A 4.10/3.50-4 tyre with an inner tube sits on a rim that owners take apart with spanners, and this piece is the outer half, meeting the inner half at the wheel's middle plane. From that plane and the wheel's axis, the bead seat is 101.6 mm in diameter and the tyre's side starts 26.7 mm out; a 40 mm hub tube passes through the centre, and the valve's rubber foot, 10 mm across, comes in through the seat 11 mm out. At 2 bar the tyre pushes the half outward with 3,240 N, on top of a 750 N wheel load, in rain and mud; 40,000 a year.

Air pressure, more than the wheel load, sets the thickness. The push is 10.2 N on each mm of seat, and the disc carries it inward to the bolts. Six M6 bolts on a 74 mm circle are about as near the seat as their washers can lie flat, and take 540 N each. The lever is 13.8 mm and the moment 140 Nmm/mm. DC01 sheet at 210 MPa yields right through at 118 with 1.5 mm and at 210 with 2 mm, so it is 2 mm.

DC01 draws well into this dish. The bends are 6 mm on the tyre's side, and no inside radius is under two thicknesses. The rim's edge turns out at 45 degrees and is trimmed to 126 mm, so no sharp edge faces the tyre.

Holes are pierced after drawing. The centre hole is 41 mm, clear of the hub. The 10 mm valve hole lies midway between two bolts, just beyond the bend, and the rubber foot fills it.

CAD program (CadQuery, mm):

```python
"""Rim half. The outer half: the same pressing, with a hole for the valve in its wall."""

import math

import cadquery as cq

SEAT_R = 50.8
BEAD_Z = 26.7
RIM_R, RIM_T, RIM_BEND, RIM_FLANGE_R, LIP_ANGLE = 63, 2, 6, 59.5, 45  # thickness for the tyre's side thrust
RIM_BOLT_R = 37
RIM_BOLTS = 6
RIM_HOLE = 6.6
RIM_PLAY = 1
VALVE_R = 38
VALVE_Z = 11
VALVE_HOLE = 10
HUB_D = 40
RIM_BOLT_START = 180 / RIM_BOLTS  # the valve lies midway between two bolts


def drawn_rim():
    """The rim half as it is drawn, trimmed to its bore and outer radius, before it is pierced."""
    a = math.radians(LIP_ANGLE)
    bore_r = (HUB_D + RIM_PLAY) / 2
    tight, wide = RIM_BEND - RIM_T, RIM_BEND + RIM_T  # bend radii on the other face of the sheet
    lip_x = RIM_FLANGE_R - RIM_BEND * math.tan(a / 2)  # where the lip's bend begins
    lip_z = BEAD_Z + (RIM_R - RIM_FLANGE_R) * math.tan(a)
    return (
        cq.Workplane("XZ")
        .moveTo(bore_r, 0)
        .lineTo(SEAT_R - RIM_BEND, 0)
        .tangentArcPoint((RIM_BEND, RIM_BEND))
        .lineTo(SEAT_R, BEAD_Z - RIM_BEND)
        .tangentArcPoint((RIM_BEND, RIM_BEND))
        .lineTo(lip_x, BEAD_Z)
        .tangentArcPoint((RIM_BEND * math.sin(a), RIM_BEND * (1 - math.cos(a))))
        .lineTo(RIM_R, lip_z)
        .lineTo(RIM_R, lip_z + RIM_T / math.cos(a))
        .lineTo(lip_x + tight * math.sin(a), BEAD_Z + RIM_BEND - tight * math.cos(a))
        .tangentArcPoint((-tight * math.sin(a), -tight * (1 - math.cos(a))))
        .lineTo(SEAT_R + RIM_BEND, BEAD_Z + RIM_T)
        .tangentArcPoint((-wide, -wide))
        .lineTo(SEAT_R - RIM_T, RIM_BEND)
        .tangentArcPoint((-tight, -tight))
        .lineTo(bore_r, RIM_T)
        .close()
        .revolve(360, (0, 0, 0), (0, 1, 0))
    )


def make_inner_rim_half():
    bolt_holes = (
        cq.Workplane("XY", origin=(0, 0, -RIM_T))
        .polarArray(RIM_BOLT_R, RIM_BOLT_START, 360, RIM_BOLTS)
        .circle(RIM_HOLE / 2)
        .extrude(3 * RIM_T)
    )
    return drawn_rim().cut(bolt_holes)


valve_hole = (
    cq.Workplane("YZ", origin=(VALVE_R, 0, VALVE_Z))
    .circle(VALVE_HOLE / 2)
    .extrude(RIM_R - VALVE_R)
)

result = make_inner_rim_half().cut(valve_hole)
```
